A high-voltage supply takes its reactor's return current, 1 A at 20 to 40 kHz, through a screw terminal on its steel rear wall. This part carries the terminal in the wall.

Measured from the terminal's axis:
- The wall has a 24 mm hole, and M2.5 screws on a 21.5 mm square.
- The terminal's neck is 16 mm in diameter, with one flat 6 mm from the axis, facing up.
- A 25 mm shoulder bears on the part from outside. A nut 19 mm across flats clamps it from inside and must fit within the wall's hole.
- The user tightens the terminal by hand, with up to 1 N·m, and it must not turn.
- The current must not pass into the wall here; it has its own lead to earth.
- Indoor use, up to 60 °C, with traces of ozone.
- 300 a year.

The part has to insulate and to hold against a torque. Glass-epoxy laminate does both, and at 300 a year it is routed from sheet without a mould.

The plate is 29 mm square and 2 mm thick. That covers the 24 mm hole with 2.5 mm to spare on each side and leaves 2.3 mm of material outside the 2.9 mm screw holes.

The centre hole is a D: 16.3 mm in diameter, with its flat 6.15 mm from the axis. The neck slides in with 0.15 mm of play and can't spin. At 1 N·m the end of the flat, 5.3 mm off centre, presses with about 190 N. The four screws sit 15.2 mm from the axis and share the torque at about 16 N each.

Outer corners have a 2 mm radius.

CAD program (OpenSCAD, mm):

```openscad
// Post plate.

$fn = 96;

M2_5_CLEAR = 2.9;
PLATE_W = 29;
PLATE_T = 2;
PLATE_PITCH = 21.5;
NECK_D = 16;
NECK_FLAT = 6;
PLATE_HOLES = [for (i = [-1, 1], j = [-1, 1]) [i * PLATE_PITCH / 2, j * PLATE_PITCH / 2]];

module discs(points, d) {
    for (p = points)
        translate(p) circle(d = d);
}

module rounded_rectangle(size, corner) {
    offset(r = corner)
        square([size[0] - 2 * corner, size[1] - 2 * corner], center = true);
}

// Round hole with a flat on its +y side.
module keyed_hole(d, flat) {
    intersection() {
        circle(d = d);
        translate([-d, flat - 2 * d]) square(2 * d);
    }
}

linear_extrude(PLATE_T)
    difference() {
        rounded_rectangle([PLATE_W, PLATE_W], 2);
        keyed_hole(NECK_D + 0.3, NECK_FLAT + 0.15);
        discs(PLATE_HOLES, M2_5_CLEAR);
    }
```
